A noodle machine's crank turns its rollers through this wheel, which also drives the slitting rolls.

- Mates with a 12-tooth pinion at 78.25 mm centres (module 2.5, 20 degrees, profile shift 0.3) and an unshifted 18-tooth gear at 85 mm centres. Both are 12 mm wide.
- Axial datum: the shoulder on the shaft. Both mating gears lie from 6 to 18 mm outward of it.
- Shaft seat: 17.97 mm across and 18.2 mm long, with a 6 x 6 x 18 key standing 2.5 mm out of it.
- A tie rod's end reaches out to the datum plane 60 mm from the axis. The front roller's shaft ends 2 mm outward of that plane, 60 to 64 mm from the axis. The head of a screw in the pinion's hub sweeps in to 61 mm from the axis, and reaches 5.3 mm outward of the plane when the wheel's and the pinion's shafts are midway in their end play, which is 0.3 mm each way. The wheel must pass them all.
- A flat cover 106 mm across lies 18.2 mm from the datum and closes the outer face.
- Tooth load: 400 N in rolling, 1,600 N in a jam.
- Keep it light. Flour dust, occasional oil.
- Quantity: 20,000 a year.

The centre distances call for 50 teeth of module 2.5, which makes the wheel 130 mm across. Pressing a gear of that area from powder would take a press of some 600 t, so I cast it in ductile iron, turn and broach the bore, and hob the teeth on it.

The teeth are 12 mm wide. A jam puts about 1,600 / (12 x 2.5 x 0.41) = 130 MPa on them, which ductile iron bears.

The hub is 35 mm across and 18 mm long. It is flush with the outer face, so the cover lies flat, and stands 6 mm out on the inside, which carries the teeth past the tie rod and the front roller's shaft, and leaves 0.7 mm between them and the head of the pinion's screw. End play in the two shafts can take 0.6 mm of that, and the 0.1 mm left is too little for the parts' tolerances, so the inner side of the teeth must still be faced back by 0.5 mm. That leaves them 11.5 mm wide, with about 136 MPa on them in a jam, which the iron bears too. The keyway is 2.8 mm deep.

Between hub and rim I leave a 4 mm web with six 26 mm holes. The wheel weighs about 0.54 kg, half as much as a full disc. The rim keeps 7 mm under the teeth, and 3 mm fillets and sloping walls let the pattern leave the sand.

The model, in FreeCAD:

```python
"""Large gear. z = 0 is the middle of the teeth's width, 12 mm outward of the shaft's shoulder; z points outward."""

from math import acos, cos, pi, radians, sin, tan

import FreeCAD as App
import Part
from FreeCAD import Vector


SLIP = 0.03
PRESSURE_ANGLE, ROOT_FILLET = radians(20), 0.35  # the fillet is in modules
LARGE_GEAR = 2.5, 50, 0, 1, 0.15
GEAR_W = 12
WHEEL_BORE, WHEEL_HUB_D, WHEEL_HUB_L, WHEEL_RIM_D, WHEEL_WEB, WHEEL_HOLE_D = 18, 35, 18, 104, 4, 26
KEYS = {WHEEL_BORE: (6, 3.5, 2.8)}  # DIN 6885 key, depth in shaft and hub
CAST_R = 3
Z_AXIS = Vector(0, 0, 1)


def polar(length, angle):
    return Vector(length * cos(angle), length * sin(angle), 0)


def gear(module, teeth, shift, addendum, backlash):
    """Involute teeth, one of them on +x."""
    pitch_r = module * teeth / 2
    base, tip, root = pitch_r * cos(PRESSURE_ANGLE), pitch_r + module * (shift + addendum), pitch_r + module * (shift - addendum - 0.25)
    half = (pi / 2 - 2 * shift * tan(PRESSURE_ANGLE) + backlash / module) / teeth - tan(PRESSURE_ANGLE) + PRESSURE_ANGLE
    radii = [root + (tip + 0.1 - root) * (k / 4) ** 2 for k in range(5)]
    flank = [polar(r, half + tan(acos(base / r)) - acos(base / r)) for r in radii]
    opposite = [Vector(p.x, -p.y, 0) for p in flank]
    outline = Part.Wire([
        Part.Arc(flank[0], flank[1], flank[2]).toShape(),
        Part.Arc(flank[2], flank[3], flank[4]).toShape(),
        Part.makeLine(flank[4], Vector(tip + module, 0, 0)),
        Part.makeLine(Vector(tip + module, 0, 0), opposite[4]),
        Part.Arc(opposite[4], opposite[3], opposite[2]).toShape(),
        Part.Arc(opposite[2], opposite[1], opposite[0]).toShape(),
        Part.makeLine(opposite[0], flank[0]),
    ])
    gap = Part.Face(outline).extrude(Vector(0, 0, 2 * GEAR_W))
    gap.translate(Vector(0, 0, -GEAR_W))
    root_edges = [
        e for e in gap.Edges
        if e.BoundBox.XMax < flank[0].x + 0.01 and e.BoundBox.ZLength > GEAR_W
    ]
    gap = gap.makeFillet(ROOT_FILLET * module, root_edges)
    gaps = [gap.rotated(Vector(), Z_AXIS, (2 * k + 1) * 180 / teeth) for k in range(teeth)]
    return Part.makeCylinder(tip, GEAR_W, Vector(0, 0, -GEAR_W / 2)).cut(gaps)


def keyed_bore(d, play):
    width, _, depth = KEYS[d]
    keyway = Part.makeBox(
        d / 2 + depth, width + play, 2 * WHEEL_HUB_L,
        Vector(0, -(width + play) / 2, -WHEEL_HUB_L),
    )
    return Part.makeCylinder(d / 2, 2 * WHEEL_HUB_L, Vector(0, 0, -WHEEL_HUB_L)).fuse(keyway)


def wheel_hollows():
    """What the sand leaves out of the large gear: a recess on each side, and six holes through the web."""
    floor = Vector(0, 0, WHEEL_WEB / 2)
    depth = WHEEL_HUB_L - WHEEL_WEB / 2
    rim = Part.makeCone(WHEEL_RIM_D / 2, WHEEL_RIM_D / 2 + 1, depth, floor)
    core = Part.makeCone(WHEEL_HUB_D / 2, WHEEL_HUB_D / 2 - 1, depth, floor)
    recess = rim.cut(core)
    floor_edges = [e for e in recess.Edges if e.BoundBox.ZMax < floor.z + 0.01]
    recess = recess.makeFillet(CAST_R, floor_edges)
    hole = Part.makeCone(
        WHEEL_HOLE_D / 2, WHEEL_HOLE_D / 2 + 0.5, WHEEL_WEB,
        Vector((WHEEL_HUB_D + WHEEL_RIM_D) / 4, 0, 0),
    )
    holes = [hole.rotated(Vector(), Z_AXIS, 60 * k) for k in range(6)]
    hollow = recess.multiFuse(holes)
    return hollow.fuse(hollow.mirror(Vector(), Z_AXIS))


hub = Part.makeCylinder(WHEEL_HUB_D / 2, WHEEL_HUB_L, Vector(0, 0, GEAR_W / 2 - WHEEL_HUB_L))

result = (
    gear(*LARGE_GEAR)
    .fuse(hub)
    .cut(keyed_bore(WHEEL_BORE, SLIP))
    .cut(wheel_hollows())
    .removeSplitter()
)
Part.show(result)
```
